A pair of these holds the rear eye of a linear actuator in the corner of a sheet steel housing. From the centre of the 6 mm pin, the rear wall's inner face lies 22 mm behind and the floor 34 mm below, with an inner bend radius of 2 mm between them. A stiffening rib passes 13 mm above the pin, and the actuator's gearcase begins 14 mm ahead of it. Directly under the pin the 2 mm floor has a slot 10.2 mm long and 3.2 mm wide. The actuator moves with up to 364 N either way, and holds 800 N when a user leans on the foot; the two pieces share this. It swings about 5 degrees. It is used in dry rooms, and 4,000 pieces a year are needed.

Each lug carries 400 N. On a 6 mm pin, 3 mm of S235 sees 400 / (6 x 3) = 22 MPa, and 3 mm also fills the slot in the floor with 0.2 mm to spare. It is a flat laser-cut plate, welded in place.

The plate fills the corner, so it can be welded along both the wall and the floor. A 4 mm bevel clears the bend between them. A tab of 10 x 2 mm drops into the slot and places the pin without a jig. The eye has a radius of 13 mm: it reaches up to the rib and stays 1 mm short of the gearcase. The hole is 6.3 mm, which lets the pin slide in by hand.

The part in FreeCAD (millimetres):

```python
"""Rear lug. Stands in the corner of the housing's floor and rear wall; origin on its pin. Drawn lying flat: X points ahead, Y up, and Z through the plate."""

from math import cos, radians, sin

import FreeCAD as App
import Part
from FreeCAD import Vector

SHEET, BEND_R = 2, 2
HOUSING_FLOOR = -133
HOUSING_REAR = -256
REAR_WALL_TOP = -82
REAR_PIN = (-236, -97)  # in the housing
LUG = 3
LUG_HOLE = 6.3
LUG_TAB = 10
REAR_TAB_X = -236
REAR_EYE_R = REAR_WALL_TOP - SHEET - REAR_PIN[1]
LUG_RELIEF = 4


def polar(r, angle, centre=(0, 0)):
    return centre[0] + r * cos(radians(angle)), centre[1] + r * sin(radians(angle))


wall, floor, tab = HOUSING_REAR - BEND_R - REAR_PIN[0], HOUSING_FLOOR + SHEET - REAR_PIN[1], REAR_TAB_X - REAR_PIN[0]

outline = Part.makePolygon([
    Vector(0, REAR_EYE_R, 0),
    Vector(wall, REAR_EYE_R, 0),
    Vector(wall, floor + LUG_RELIEF, 0),
    Vector(wall + LUG_RELIEF, floor, 0),
    Vector(tab - LUG_TAB / 2, floor, 0),
    Vector(tab - LUG_TAB / 2, floor - SHEET, 0),
    Vector(tab + LUG_TAB / 2, floor - SHEET, 0),
    Vector(tab + LUG_TAB / 2, floor, 0),
    Vector(REAR_EYE_R, floor, 0),
    Vector(REAR_EYE_R, 0, 0),
])
eye = Part.Arc(Vector(REAR_EYE_R, 0, 0), Vector(*polar(REAR_EYE_R, 45), 0), Vector(0, REAR_EYE_R, 0)).toShape()

lug = Part.Face(Part.Wire(outline.Edges + [eye])).extrude(Vector(0, 0, LUG))
lug = lug.cut(Part.makeCylinder(LUG_HOLE / 2, LUG + 2, Vector(0, 0, -1)))

result = lug
Part.show(result)
```
